This shaft carries the rotor of a hybrid stepper motor and drives a small sun gear. Distances run forward from the front face of the rotor pack.

1. Pack, from −26 to 0: two toothed steel cores with an axially magnetised ring between them. The cores have 6.0 mm bores with a flat 2.6 mm from the axis, which sets their angle. They are pressed on from the rear.
2. Bearings, 5 mm bore and 5 mm wide: from 2.5 to 7.5, behind it a 0.2 mm shim, and from −33.5 to −28.5.
3. The sun's hardened 3.2 mm shank, 5 mm long and splined by its nine teeth, is pressed in from the front. Its full teeth begin at 13. Behind them a 60° cone, from 3.2 to 3.5 mm, seats in the shaft's mouth and stops the sun.
4. The front passes through a 5.5 mm hole. The rear stays short of −37.
5. Torque up to 0.24 N m, 1,800 rpm.
6. 5,000 a year.

Ordinary steel would short the magnet from core to core, so the shaft is stainless 303, which is austenitic and turns well.

- A 7.5 mm collar, 2.3 mm long, stops the pack at 0 and, with the shim, the front bearing at 2.5.
- Where the front journal meets the collar, a relief 4.7 mm in diameter and 0.5 mm wide lets the grinding wheel run out. Without it the wheel would leave a radius of 0.1 mm or more in the corner. That would hold the shim at least 0.04 mm off the collar, as the shim's 5.05 mm bore clears the journal by only 0.02 mm a side. The relief ends at 2.8, so it takes only 0.3 mm of the bearing's 5 mm seat, and it bears the torque at 240 / 20.4 = 12 MPa.
- The core seat is 6.05 mm, a 0.05 mm press in the stamped bores. It ends 0.1 mm inside the pack, so that a part behind can bear on the core itself.
- One milled flat, 2.625 mm from the axis, clocks both cores. It misses the 5.005 mm journals, which are ground between centres.
- The front socket is reamed to 3.17 mm, 6 mm deep, with a 60° mouth of 3.8 mm. The mouth also serves as the grinding centre, so the sun runs true to the journals.
- Round the socket 0.9 mm of wall remains: 240 / 20.6 = 12 MPa in torsion. The press strains it far more: up to 0.03 / 3.17 = 0.9%, where 303 yields at about 0.2%. The steel is ductile enough to stretch without cracking, but the end may swell by 0.02 mm, so the front bearing must go on before the sun.

The model, in CadQuery:

```python
"""Rotor shaft. z = 0 is the rear end, 36 mm behind the pack's front face, and z points forward.
Names that end in _z are stations from the gearhead's mounting face, 37.5 mm ahead of the pack's front face.
The cores are pressed up to the collar and clocked by the flat; the front is reamed for the sun."""

from math import radians, tan
import cadquery as cq

housing_length = 27.5
front_cap_length = 10
stack_length = 26
lead_in = 0.3
drill_point = 118
centre_angle = 60
ring_z = -24.5
sun_shank_d = 3.2
sun_seat_depth = 6
sun_seat_mouth = 3.8
sun_press = 0.03  # the sun's shank in the reamed rotor shaft
core_press = 0.05  # rotor shaft in the stamped bores
journal_press = 0.005  # k5 under the bearings
spacer_edge = 0.15
rotor_spacer_d = 7.5
rotor_spacer_length = 2.3
rotor_shaft_d, rotor_shaft_length, rotor_centre_d = 5, 49, 2
relief_d, relief_width = 4.7, 0.5  # the grinding wheel runs out here, so that the shim lies flat on the collar
rotor_bore, rotor_flat, core_overhang = 6, 2.6, 0.1  # the flat is measured from the axis
stack_front_z = -housing_length - front_cap_length
stack_rear_z = stack_front_z - stack_length
sun_z = ring_z
rotor_shaft_z = sun_z - rotor_shaft_length


def centre_depth(d):
    """How deep the cone of a centre hole is, from a mouth of that size."""
    return d / 2 / tan(radians(centre_angle / 2))


r, seat_r, collar_r, end = (rotor_shaft_d + journal_press) / 2, (rotor_bore + core_press) / 2, rotor_spacer_d / 2, rotor_shaft_length
first, last = stack_rear_z + core_overhang - rotor_shaft_z, stack_front_z - rotor_shaft_z
collar_front = last + rotor_spacer_length
relief_end = collar_front + relief_width
socket_r, floor = (sun_shank_d - sun_press) / 2, end - sun_seat_depth

shaft = (
    cq.Workplane("XZ")
    .polyline([
        (0, centre_depth(rotor_centre_d)), (rotor_centre_d / 2, 0), (r - lead_in, 0), (r, lead_in), (r, first),
        (seat_r - spacer_edge, first), (seat_r, first + spacer_edge), (seat_r, last), (collar_r, last),
        (collar_r, collar_front), (relief_d / 2, collar_front), (relief_d / 2, relief_end), (r, relief_end), (r, end - lead_in), (r - lead_in, end),
        (sun_seat_mouth / 2, end), (socket_r, end - centre_depth(sun_seat_mouth - 2 * socket_r)), (socket_r, floor),
        (0, floor - socket_r / tan(radians(drill_point / 2))),
    ])
    .close()
    .revolve(360, (0, 0), (0, 1))
)
flat = (
    cq.Workplane("XY")
    .box(2 * collar_r, collar_r, end, centered=(True, False, False))
    .translate((0, rotor_flat + core_press / 2, 0))
)

result = shaft.cut(flat)
```
